- Sets the water level in a cutting tank: water spills over it into a pocket in front of two drain outlets.
- Datum: inner face of the tank's end wall (x = 0), the tank's centre line (y = 0), heights from the floor.
- Outlets: 102 mm holes in that wall at y = 20 and 480, height 415.
- Water must stand at 765, which is 10 under the cutting bed.
- A separate flat plate closes the pocket underneath, with its top at height 350.
- A bed bearer crosses the tank with its near face at x = 35. A 3 mm rack plate on it, at y = 0 and heights 625 to 695, reaches back to x = 30.
- Worst load: tank full, pocket empty.
- Permanently in water with cutting scraps; welded, painted steel tank.
- 12 a year.

Only 30 mm lies between the wall and the rack plate, so the pocket has to be shallow and wide. I bend one 4 mm S235 plate into a flat U, 30 mm deep outside and 640 wide. That leaves 5 mm to the bearer but no gap at the rack plate, which just touches it and may need dressing. The clear pocket is 26 x 632 mm and reaches 35 mm past each outlet. Both short legs butt against the end wall and are welded there.

It stands from 350 to 765, so its plain top edge is the level and needs no adjustment.

With the pocket empty, the water presses with about 2 kPa at mid-height. A strip 632 mm wide then sees about 37 MPa, so 4 mm needs no rib. Two bends replace two corner welds that would sit under water.

CAD program (CadQuery, mm):

```python
"""Tank weir. Its z = 0 is the lower edge, at height 350 above the floor."""

import cadquery as cq

WEIR_OUT, WEIR_Y, WEIR_T, WEIR_Z = 30, (-70, 570), 4, (350, 765)  # holds the water 10 under the bed; the rest spills to the outlets

width = WEIR_Y[1] - WEIR_Y[0]
height = WEIR_Z[1] - WEIR_Z[0]

# sheet bent at right angles, inside radius WEIR_T
inside = (
    cq.Workplane("XY", origin=(0, WEIR_Y[0] + WEIR_T, 0))
    .box(WEIR_OUT - WEIR_T, width - 2 * WEIR_T, height, centered=False)
    .edges("|Z and >X")
    .fillet(WEIR_T)
)

result = (
    cq.Workplane("XY", origin=(0, WEIR_Y[0], 0))
    .box(WEIR_OUT, width, height, centered=False)
    .edges("|Z and >X")
    .fillet(2 * WEIR_T)
    .cut(inside)
)
```
